A finger in the grip of a robot vacuum's rear dust bin presses this part down to free the bin. Pushed home, the bin must lock by itself.

Origin on the spring's axis, y forward, heights from the floor (mm):
- Chamber: 30.6 wide, front wall y 11.7; rear skin 159.6 from a point at y 150. Finger opening z 33.5–66.5; its sill is the lower stop.
- Spring: 7.4 outside, seat z 28, 14.5 long with the latch up, 2.5 N rising to 4 N. The seat is 2 thick, with a 5 mm hole.
- Slot in the bin lid's roof (z 68.1–70.5): 14.6 wide, y 6.15–11.3 at the top; its rear edge flares back to y 4.7 at the underside.
- Keeper on the robot: lower edge z 71.3, ceiling z 74. Its front face passes y 6.3 at z 70.5 and leans 18° forward going up.
- The lid swings about y 98.5, z 43, and must open over the latch.
- Load: 9 N rearward.
- 150,000 a year.

The hook has to hold the bin yet let the lid lift off over it. I lean its holding face 18 degrees, like the keeper, which is close to the lid's path there. It rises to z 73.6 and overlaps the keeper by 2.3 mm; a stroke of 3.5 mm frees it with 1.2 mm to spare.

Two ribs in front slope at 42 degrees, so the keeper pushes the hook down as the bin slides home. They also bear on the front of the lid's slot, so the load goes into the lid just below the keeper. At the slot the hook is 14 mm wide and 2.15 mm thick, and 9 N bends it with under 2 MPa.

The finger presses a ledge nearly 30 mm wide at z 44.5, hollow below. A 4.9 mm post under it runs through the spring and the seat's hole. A screw with a washer in its end is the upper stop.

Acetal slides without grease and moulds all this in one piece.

CAD program (CadQuery, mm):

```python
"""Bin latch. The finger presses the ledge down; the hook on the back plate then clears the keeper under the deck. Two ribs give it a lead-in of 42 degrees, and bear on the front of the lid's slot. Here y runs from the robot's centre, so the spring's axis is at y -150."""

from math import radians, tan
import cadquery as cq

WALL = 2.4
LIGHT = 2
DRAFT = 0.6
SMALL_PILOT = 1.75
CORNER = 0.5
BODY_R, SHOULDER_R = 160, 159
RIM_Z = 20
SHOULDER_Z = 76
DECK_Z = 76.4
UNDER_DECK_Z = DECK_Z - WALL
BIN_SEAM_Z = 43
BIN_TOP_Z = 70.5
GRIP_HALF = 15
GRIP_Z = (33.5, 66.5)
LATCH_Y = -150
LATCH_TRAVEL = 3.5
HOOK_Y, HOOK_LEAN = LATCH_Y + 6.35, 18  # the back of the latch's hook leans with the lid's swing, so that the lid's slot can guide it closely


def skin(z):
    """Radius of the side wall at a height."""
    return BODY_R - (z - RIM_Z) * (BODY_R - SHOULDER_R) / (SHOULDER_Z - RIM_Z)


def hook_back(z):
    """A point of the leaning face on which the bin's latch holds, in y and height."""
    return HOOK_Y + (z - BIN_TOP_Z) * tan(radians(HOOK_LEAN)), z


LATCH_FOOT_Z = GRIP_Z[0] + LATCH_TRAVEL + 0.05
LATCH_SEAT_Z = 28

ledge, back, front = BIN_SEAM_Z + 1.5, LATCH_Y + 6.1, LATCH_Y + 11.4
tip, top = hook_back(UNDER_DECK_Z - 0.4)


def finger(inset, z0, z1):
    """The finger's outline, drawn in by the inset at z0; its sides lean in on the way to z1."""
    y0, y1 = -170, front - inset
    slab = (
        cq.Workplane("XY", origin=(0, (y0 + y1) / 2, z0))
        .rect(2 * (GRIP_HALF - 0.1 - inset), y1 - y0)
        .extrude(z1 - z0, taper=DRAFT)
    )
    wall = (
        cq.Workplane("XY", origin=(0, 0, z0))
        .circle(skin(BIN_SEAM_Z) - 0.4 - inset)
        .extrude(z1 - z0, taper=DRAFT)
    )
    return slab.intersect(wall)


# finger, hollow from below
core = finger(1.8, LATCH_FOOT_Z, ledge - LIGHT).edges("not <Z").fillet(CORNER * LIGHT)
body = finger(0, ledge, LATCH_FOOT_Z).cut(core)

# back plate, with a fillet along both sides of its foot
plate = (
    cq.Workplane("XY", origin=(0, back + 1.35, ledge))
    .rect(2 * (GRIP_HALF - 0.1), 2.7)
    .extrude(BIN_TOP_Z - WALL - 0.2 - ledge, taper=0.52)
)
body = (
    body.union(plate)
    .edges(cq.selectors.BoxSelector((-1, back - 0.5, ledge - 0.1), (1, back + 3.2, ledge + 0.1)))
    .fillet(CORNER * LIGHT)
)

# hook
hook = (
    cq.Workplane("YZ")
    .polyline([
        (back + 0.2, BIN_TOP_Z - 3),
        (back + 2.45, BIN_TOP_Z - 3),
        (back + 2.4, BIN_TOP_Z + 0.1),
        (tip + 0.5, top),
        (tip, top),
        hook_back(BIN_TOP_Z),
    ])
    .close()
    .extrude(7, both=True)
)

# ribs
ramp = (
    cq.Workplane("YZ")
    .polyline([(back, ledge), (front, ledge), (front, BIN_TOP_Z - 0.05), (tip + 0.5, top), (back, top)])
    .close()
    .extrude(8, both=True)
)
ribs = (
    cq.Workplane("XY", origin=(0, (tip + front) / 2, ledge))
    .pushPoints([(-5.8, 0), (5.8, 0)])
    .rect(2, front - tip)
    .extrude(UNDER_DECK_Z - ledge, taper=0.52)
    .intersect(ramp)
)

# spring's post and its pilot, a blind hole with a lead-in, SMALL_PILOT across at half its depth
post = (
    cq.Workplane("XY", origin=(0, LATCH_Y, ledge - LIGHT))
    .circle(2.45)
    .extrude(LATCH_SEAT_Z - ledge, taper=0.52)
)
mouth, floor = LATCH_SEAT_Z - LIGHT, ledge - LIGHT - 1
lean = (floor - mouth) / 2 * tan(radians(DRAFT))
pilot = (
    cq.Workplane("XZ", origin=(0, LATCH_Y, 0))
    .polyline([
        (0, mouth),
        (SMALL_PILOT / 2 + lean + 0.3, mouth),
        (SMALL_PILOT / 2 + lean, mouth + 0.4),
        (SMALL_PILOT / 2 - lean, floor),
        (0, floor),
    ])
    .close()
    .revolve(360, (0, 0, 0), (0, 1, 0))
)

result = body.union(hook).union(ribs).union(post).cut(pilot)
```
